A sliding bronze nut sits in a pocket on the underside of a pusher block and needs a floor to run on. Heights count from the deck below, y from the lead screw's axis, x from the block's middle. The nut's underside is at z 6 and reaches out to y 31.5, or 34.9 when drawn back. The recess for the floor has its face at z 5.97, runs from y 8 to 36.5 and goes right through the block's 25 mm length; the block's own underside is at z 1, and nothing may hang below that. Two M3 threads wait at x ±9.25, y 17, for button heads 1.65 high. At stall the screw tries to roll the nut about its axis with 0.36 N m. Spilled water and ethanol can get in. 600 a year.

The roll of 0.36 N m presses on the floor with 360 / 31.5 = 11 N at the nut's far edge, 14.5 mm beyond the screws. A flat plate of 1.52 mm stainless 304 takes that easily: across the two screw holes the stress is 11 × 14.5 / (18.2 × 1.52² / 6) = 23 MPa. Stainless needs no coating that the nut could wear off.

It is laser cut and then tumbled, so no burr scrapes the bronze. The outline is 25 by 27.9 mm with 1 mm corners: flush with both ends of the block and 0.3 mm clear of the recess at each side. The screw holes are 3.4 mm.

Plate and button heads together are 3.2 mm deep in a recess of 5, so the heads stay 1.8 mm above the block's underside and can't touch the deck.

CAD program (CadQuery, mm):

```python
"""Nut lid. Here z counts from the lid's underside, which sits 4.45 mm above the deck; x and y are the brief's."""

import cadquery as cq

SHEET = 1.52
CLEAR_M3 = 3.4
PUSHER_L = 25
LID_YS = (8, 36.5)
LID_SCREW = (9.25, 17)

lid = (
    cq.Workplane("XY")
    .center(0, sum(LID_YS) / 2)
    .rect(PUSHER_L, LID_YS[1] - LID_YS[0] - 0.6)
    .extrude(SHEET)
    .edges("|Z")
    .fillet(1)
)
screws = (
    cq.Workplane("XY")
    .pushPoints([(-LID_SCREW[0], LID_SCREW[1]), LID_SCREW])
    .circle(CLEAR_M3 / 2)
    .extrude(SHEET)
)

result = lid.cut(screws)
```
